- Link between a robot's shoulder and elbow; it also carries the 15 mm cable trunk.
- Datum: the plane of both hub faces, and the shoulder axis. The elbow axis is parallel, 590 mm away.
- Shoulder reducer: output 140 mm across, entering 4 mm; 12 M10 on 112 mm; peak 1,500 Nm.
- Elbow reducer: output 94 mm, entering 4 mm; 9 M8 on 72 mm; peak 612 Nm.
- Each output has a 6 mm dowel, 8 mm proud: the shoulder's 43 mm from its axis toward the elbow, the elbow's 23 mm to the rear of its axis. A 28 x 2 mm O-ring seals each output round an M8 grease outlet.
- Shoulder buffers, 32 mm across, strike at 114 mm radius, 30 mm inside the hub plane and 20 mm either side of the line joining the axes, with 27.5 kN.
- Elbow buffers, 25 mm across, strike at 85 mm radius, 16 mm inside the plane, with 16 kN. Their post stops 1° past straight up and 9° short of straight down; the tips stand 46 mm from its centre line.
- Elbow parts sweep 108 mm and more from the elbow axis, to 22 mm outside the plane, but only over the arm's end, within 115° of straight up.
- A 6 mm pin sets each axis to zero: one enters the end of the shoulder's stop dog, 114 mm from the shoulder axis; one goes through the arm into the elbow's post, 85 mm in front of the elbow axis.
- The trunk's three clips and an earth screw take M5; a cover of 104 x 212 mm over the trunk takes six M4.
- 300 a year.

Light weight matters here, and the shape is too deep to mill from solid at 300 a year. So the arm is sand-cast in A356 and heat treated to T6, because the shoulder stop loads its dog to an estimated 70 MPa (27.5 kN, 20 mm from a neck 40 mm by 30) and the untreated alloy, which yields near 85, leaves too little in hand.

Between the hubs the inner face stands 27 mm outside the hub plane, clear of the sweeping elbow. The body is 110 mm wide and 94 mm deep at its middle. An 8 mm web divides it: pockets between herringbone ribs 10 to 14 mm thick in front, a cable duct 76 mm wide behind. Such an open section twists easily, and the slanting ribs resist that. The pockets are up to 48 mm deep, and with upright walls the pattern would tear the sand. So the walls have 2° of draft, which narrows each floor by up to 1.7 mm a side, thickens the ribs toward the web and adds about 0.2 kg.

A 40 mm wide dog with a flared root meets the shoulder buffers face-on, and two lugs meet the elbow's. Both hubs are faced and bored in one holding, which keeps the axes parallel.

The part in CadQuery (millimetres):

```python
"""Upper arm, standing upright. The origin is on the shoulder axis, which runs along y; the plane of the hub faces is y = 147, and outside is +y.
The elbow axis is at z = 590; the robot's front is toward -x."""

from math import cos, radians, sin, tan
import cadquery as cq

UPPER_ARM = 590
DRAFT = 1
STOCK = 2.5
LEAD = 0.5  # lead-in of seats and spigots
CLEAR = {5: 5.5, 8: 9, 10: 11}
WASHER = {8: (8.4, 16, 1.6), 10: (10.5, 20, 2)}

# RV reducers; the end counts from the motor's flange, less the neck
RV60 = dict(output=140, out_circle=112, out_count=12, out_screw=10, end=96, neck=0)
RV25 = dict(output=94, out_circle=72, out_count=9, out_screw=8, end=88, neck=60)
RV_PILOT = 4
HUB_WALL, SPOT_FACE = 24, 2
DOWEL_SLOT = (8, 6.05, 9)  # long, wide, deep; it points at the axis, so that the pilot centres and the dowel only clocks
OUTPUT_RING, RING_GROOVE = 28, (2.7, 1.5)  # a 2 mm cord, squeezed by a quarter
BUFFER_3_D, BUFFER_3_HIGH = 25, 30
OVERRUN = 1
ZERO_PIN = 6
UP, DOWN, REAR, FRONT, FAR, NEAR = (0, 0, 1), (0, 0, -1), (1, 0, 0), (-1, 0, 0), (0, 1, 0), (0, -1, 0)


def face_at(origin, normal, x=REAR):
    return cq.Plane(origin, x, normal)


def polar(r, angle):
    return r * cos(radians(angle)), r * sin(radians(angle))


def circle_of(d, count, first=0):
    return [polar(d / 2, first + 360 * k / count) for k in range(count)]


def stop_face(axis, r, angle, side, gap):
    """The face that stops a dog at radius r. At the end of its range the dog stands at angle, from the top toward the rear."""
    up, back = polar(1, angle + side * OVERRUN)
    out, onward = cq.Vector(back, 0, up), cq.Vector(up, 0, -back) * side
    return cq.Plane(cq.Vector(*axis) + out * r + onward * gap, out, onward * -1)


def outline(points):
    """A polygon; a third number rounds that corner."""
    turning = sum(a[0] * b[1] - a[1] * b[0] for a, b in zip(points, [*points[1:], points[0]]))
    corners = [cq.Vector(p[0], p[1], 0) for p in (points if turning > 0 else points[::-1])]
    face = cq.Face.makeFromWires(cq.Wire.makePolygon(corners, close=True))
    for x, y, radius in (p for p in points if len(p) == 3):
        corner = min(face.Vertices(), key=lambda v: (v.Center() - cq.Vector(x, y, 0)).Length)
        face = face.fillet2D(radius, [corner])
    return face.outerWire()


def oblong(long, wide, corner, at=(0, 0)):
    """A rectangle with round corners."""
    x, y = at
    return outline([(x + i * long / 2, y + j * wide / 2, corner) for i, j in ((-1, -1), (1, -1), (1, 1), (-1, 1))])


def disc(d, at=(0, 0)):
    return cq.Wire.makeCircle(d / 2, cq.Vector(at[0], at[1], 0), cq.Vector(0, 0, 1))


def lug(face, corners):
    """The outline of the lug behind a stop face; corners are (outward, behind)."""
    points = []
    for out, behind, *r in corners:
        p = face.toWorldCoords((out, 0, LEAD - behind))
        points.append((p.x, p.z, *r))
    return outline(points)


def drawn(face, wire):
    return cq.Workplane(face).newObject([wire.moved(face.location)]).toPending()


def revolved(face, profile):
    """Revolves an outline (r, z) about the normal of the face."""
    half = cq.Plane(face.origin, face.xDir, face.yDir * -1)
    return drawn(half, outline(profile)).revolve(360, (0, 0), (0, 1))


def drafted(face, wire, *amounts, draft=DRAFT):
    """Extrudes from the parting, to one side or both, with the foundry's draft."""
    halves = []
    for amount in amounts:
        end = wire.offset2D(-abs(amount) * tan(radians(draft)), "intersection")[0].moved(cq.Location((0, 0, amount)))
        halves.append(cq.Workplane(obj=cq.Solid.makeLoft([wire, end], True).moved(face.location)))
    body = halves[0]
    for half in halves[1:]:
        body = body.union(half)
    return body


def drilled(face, points, d, depth):
    return cq.Workplane(face).pushPoints(points).circle(d / 2).extrude(-depth)


def behind_output(flange, rv):
    return cq.Plane(flange.toWorldCoords((0, 0, rv["end"] + rv["neck"] + HUB_WALL + SPOT_FACE)), flange.xDir, flange.zDir)


def output_seat(flange, rv):
    """Pilot, O-ring groove and dowel slot for the reducer's output; from behind, its screws and the grease outlet."""
    floor = cq.Plane(flange.toWorldCoords((0, 0, rv["end"] + rv["neck"])), flange.xDir, flange.zDir * -1)
    behind = behind_output(flange, rv)
    r = rv["output"] / 2
    groove_wide, groove_deep = RING_GROOVE
    long, wide, deep = DOWEL_SLOT
    screws = circle_of(rv["out_circle"], rv["out_count"])
    return [
        revolved(floor, [(0, 0), (r, 0), (r, RV_PILOT - LEAD), (r + LEAD, RV_PILOT), (0, RV_PILOT)]),
        cq.Workplane(floor).circle(OUTPUT_RING / 2 + groove_wide).circle(OUTPUT_RING / 2).extrude(-groove_deep),
        cq.Workplane(floor).center(-(rv["out_circle"] / 2 - 13), 0).slot2D(long, wide).extrude(-deep),
        drilled(behind, screws, CLEAR[rv["out_screw"]], HUB_WALL + SPOT_FACE),
        drilled(behind, screws, WASHER[rv["out_screw"]][1] + 2, SPOT_FACE),
        drilled(behind, [(0, 0)], 8, HUB_WALL + SPOT_FACE),
    ]


CLIP_ARM = 17
DOG_R = 114
DOG_WIDE = 40
DOG_END = 101
ARM_INNER, ARM_OUTER, ARM_WEB, DUCT_FLOOR = 174, 268, 222, 230
ARM_HALF, HUB_2_R, HUB_3_R = 55, 85, 62
ARM_MID, RIB = 270, 9
RIB_ENDS = [(-120, -143), (-61, -82), (0, 0), (58, 76), (118, 143)]  # from the middle: at the spine, at the edge
J2_MOTOR_Y, J3_MOTOR_Y = 55, 3
ARM_J2 = face_at((0, J2_MOTOR_Y, 0), FAR, DOWN)
ARM_J3 = face_at((0, J3_MOTOR_Y, UPPER_ARM), FAR, FRONT)
HUB_2_Y, HUB_3_Y = (y + rv["end"] + rv["neck"] - RV_PILOT for y, rv in ((J2_MOTOR_Y, RV60), (J3_MOTOR_Y, RV25)))
STOP_3_R, STOP_3_Y, POST_WIDE, POST_END = 85, 131, 32, 145
J3_UP, J3_DOWN = 90, 80
STOPS_3 = [stop_face((0, STOP_3_Y, UPPER_ARM), STOP_3_R, angle - 90, side, POST_WIDE / 2 + BUFFER_3_HIGH)
           for angle, side in ((J3_UP, 1), (-J3_DOWN, -1))]
DUCT_WIDE = 76
ARM_EARTH = (ARM_MID, 23)


def arm_skin():
    parting = face_at((0, ARM_INNER, 0), NEAR)
    edge = [(HUB_2_R - 3, 20), (ARM_HALF + 3, 92, 110), (ARM_HALF, ARM_MID, 2000), (ARM_HALF + 2, 420, 600), (HUB_3_R + 1, 480, 300),
            (HUB_3_R - 1, UPPER_ARM)]
    side_view = [(HUB_2_Y - STOCK, -100), (HUB_2_Y - STOCK, 70), (ARM_INNER, 112, 40), (ARM_INNER, 405, 150), (HUB_3_Y + 1, 530),
                 (HUB_3_Y + 1, 700),
                 (190, 700), (190, 520, 90), (ARM_OUTER, 376, 110), (ARM_OUTER, 105, 80), (ARM_WEB, 40, 60), (ARM_WEB, -100)]
    skin = (
        drafted(parting, outline([*edge, *[(-x, *rest) for x, *rest in edge[::-1]]]), 50, -95)
        .union(drafted(parting, disc(2 * HUB_2_R), 50, -95))
        .union(drafted(parting, disc(2 * HUB_3_R, (0, UPPER_ARM)), 50, -95))
        .intersect(drawn(cq.Plane.named("YZ"), outline(side_view)).extrude(100, both=True))
        .union(drafted(face_at((0, HUB_3_Y + 4, 0), NEAR), disc(2 * HUB_3_R - 5, (0, UPPER_ARM)), 4 + STOCK))
    )

    # J2 stop dog
    skin = skin.union(drafted(parting, oblong(DOG_WIDE + 6, 31, 3, (0, DOG_R)), ARM_INNER - DOG_END))
    # its flared root
    root = cq.Solid.makeLoft([oblong(DOG_WIDE + 28, 42, 10, (0, DOG_R)),
                              oblong(DOG_WIDE + 3, 28, 3, (0, DOG_R)).moved(cq.Location((0, 0, 34)))], True)
    skin = skin.union(cq.Workplane(obj=root.moved(parting.location)))

    # ear, by which the arm alone is hoisted
    skin = skin.union(drafted(parting, outline([(55, 50), (122, 50, 4), (122, 30, 4), (84, -12), (55, -12)]), 22, -8))

    # J3 stop lugs
    for face, corners in zip(STOPS_3, ([(-24, 0, 3), (10, 0, 2), (-11, 28, 5), (-46, 28, 3)],
                                       [(-22, 0, 3), (16, 0, 3), (16, 30, 5), (-28, 25, 3)])):
        skin = skin.union(drafted(parting, lug(face, corners), ARM_INNER - STOP_3_Y + BUFFER_3_D / 2))
    # carries the upper lug, over which the elbow's cable bracket passes
    carrier = lug(STOPS_3[0], [(-38, -36), (12, -3, 3), (-11, 30, 20), (-48, 30, 20), (-82, 10)])
    skin = skin.union(drafted(parting, carrier, 24, -12))

    # for the zero pin
    return skin.union(drafted(parting, oblong(44, 24, 9, (10 - STOP_3_R, UPPER_ARM)), ARM_INNER - POST_END - 5, -4))


def arm_rooms():
    """The pockets between the herringbone ribs, then the cable duct and the hubs' recesses in the back."""
    rooms = []
    spine, edge = RIB / 2, ARM_HALF - 7
    ribs = [(ARM_MID + a, ARM_MID + b) for a, b in RIB_ENDS]
    for side in (1, -1):
        for (low, low_edge), (high, high_edge) in zip(ribs, [*ribs[1:], (478, 484)]):
            floor, mouth = (ARM_WEB, ARM_INNER - 2) if high < 450 else (198, 150)
            points = [(side * spine, low + RIB * 0.7), (side * edge, low_edge + RIB * 0.5), (side * edge, high_edge - RIB * 0.7),
                      (side * spine, high - RIB * 0.5)]
            pocket = drafted(face_at((0, mouth, 0), NEAR), outline([(*p, 7) for p in points]), mouth - floor, draft=2)  # so that the pattern draws
            rooms.append(pocket.faces(">Y").edges().fillet(4))

    duct = drafted(face_at((0, DUCT_FLOOR, 250), FAR), oblong(DUCT_WIDE, 420, 10), 40, draft=-2)
    rooms.append(duct.edges("<Y").fillet(4))
    for flange, rv, r in ((ARM_J2, RV60, 71), (ARM_J3, RV25, 49)):
        rooms.append(revolved(behind_output(flange, rv), [(0, 0), (r, 0, 4), (r + 3, 86), (0, 86)]))
    return rooms


cuts = [
    cq.Workplane(face_at((0, HUB_2_Y, 0), NEAR)).circle(HUB_2_R + 13).extrude(STOCK + 1),
    cq.Workplane(face_at((0, HUB_3_Y, UPPER_ARM), NEAR)).circle(HUB_3_R + 9).extrude(STOCK + 1),
    *[cq.Workplane(face_at((side * (DOG_WIDE / 2 + 11), DOG_END + 36, DOG_R), NEAR, UP)).slot2D(56, 22).extrude(36) for side in (1, -1)],
    *output_seat(ARM_J2, RV60),
    *output_seat(ARM_J3, RV25),
    # zero pins
    drilled(face_at((0, DOG_END, DOG_R), NEAR), [(0, 0)], ZERO_PIN, 10),
    drilled(face_at((-STOP_3_R, POST_END + 5, UPPER_ARM), NEAR), [(0, 0)], ZERO_PIN, 28),
    # duct cover, cable clips and earth
    drilled(face_at((0, ARM_OUTER, 240), FAR), [(x, z) for x in (-45, 45) for z in (-95, 0, 95)], 4, 9),
    drilled(face_at((0, DUCT_FLOOR, 0), FAR, UP), [*[(z, -CLIP_ARM) for z in (165, ARM_MID, 375)], ARM_EARTH], 5, 11),
    # hold it on the router
    drilled(face_at((0, ARM_WEB, 0), NEAR), [(30, 176), (-17, 184), (30, 385), (-17, 356)], CLEAR[5], DUCT_FLOOR - ARM_WEB),
    # ear
    drilled(face_at((104, ARM_INNER - 7, 50), UP), [(0, 0)], 8, 16),
]

piece = arm_skin()
for tool in [*arm_rooms(), *cuts]:
    piece = piece.cut(tool)

result = piece
```
